We need the beam that joins the two upright joint housings of a hand-guided lifting manipulator, 60 a year.

Take the shoulder axis and the housings' lower ends as datum. Both housings are steel tubes, 177.8 mm across and 264 mm high, with axes 1500 mm apart. A brake swings past underneath and reaches 46 mm above the datum, so stay above that and below the housings' tops.

At full stretch the beam bends with 8.8 kN m at the shoulder, falling to 4.3 at the elbow. With the outer arm square to it, it is twisted by 4.3 kN m. The elbow axis may tilt by 5 mrad at most, or the load drifts.

Two hose clips sit on top, held by M6 screws 335 and 1025 mm from the shoulder axis and 12 mm to one side. Indoor use, dusty.

Bending and twist both act, so a closed section suits. A 200 × 120 × 6 mm hollow section in S355 fits the 218 mm of height, standing from 56 to 256 mm above the datum.

Its section modulus is about 193 000 mm³, so 8.8 kN m gives 46 MPa. Stiffness decides: the far end tilts about 2.2 mrad in bending and 3.8 in twist, inside the 5 allowed.

The section is sawn square to 1359 mm. Top and bottom are then milled to the housings' radius of 88.9 mm, so they meet the tube along an arc. The side walls touch it with their inner edges, and outside they leave an open groove of about 5 mm for the weld.

The clip screws go into M6 threads cut straight into the 6 mm roof, six turns deep, so nothing has to be reached from inside.

The part in CadQuery (millimetres):

```python
"""Inner arm. x counts from the shoulder axis toward the elbow, and z from the middle of the section, 156 mm above the housings' lower ends."""

import math
import cadquery as cq

M6 = 6

INNER_REACH = 1500
HUB_D = 177.8
INNER_H = 200
INNER_W = 120
INNER_WALL = 6
INNER_START = math.sqrt((HUB_D / 2) ** 2 - (INNER_W / 2 - INNER_WALL) ** 2)
TOP_CLIPS = (335, 1025)
TOP_HOSE_Y = 30
CLIP_REACH = 18
INNER_HOLES = [(x, TOP_HOSE_Y - CLIP_REACH) for x in TOP_CLIPS]


def rounded_bar(width, height, corner, start, length):
    return (
        cq.Workplane("YZ", origin=(start, 0, 0))
        .rect(width, height)
        .extrude(length)
        .edges("|X")
        .fillet(corner)
    )


def hollow_section(width, height, wall, corner, start, length):
    outside = rounded_bar(width, height, corner, start, length)
    inside = rounded_bar(width - 2 * wall, height - 2 * wall, corner - wall, start, length)
    return outside.cut(inside)


hubs = (
    cq.Workplane("XY", origin=(0, 0, -INNER_H / 2))
    .pushPoints([(0, 0), (INNER_REACH, 0)])
    .circle(HUB_D / 2)
    .extrude(INNER_H)
)

clip_holes = (
    cq.Workplane("XY", origin=(0, 0, INNER_H / 2))
    .pushPoints(INNER_HOLES)
    .circle(M6 / 2)
    .extrude(-INNER_WALL)
)

arm = (
    hollow_section(INNER_W, INNER_H, INNER_WALL, 2 * INNER_WALL, INNER_START, INNER_REACH - 2 * INNER_START)
    .cut(hubs)
    .cut(clip_holes)
)

result = arm
```
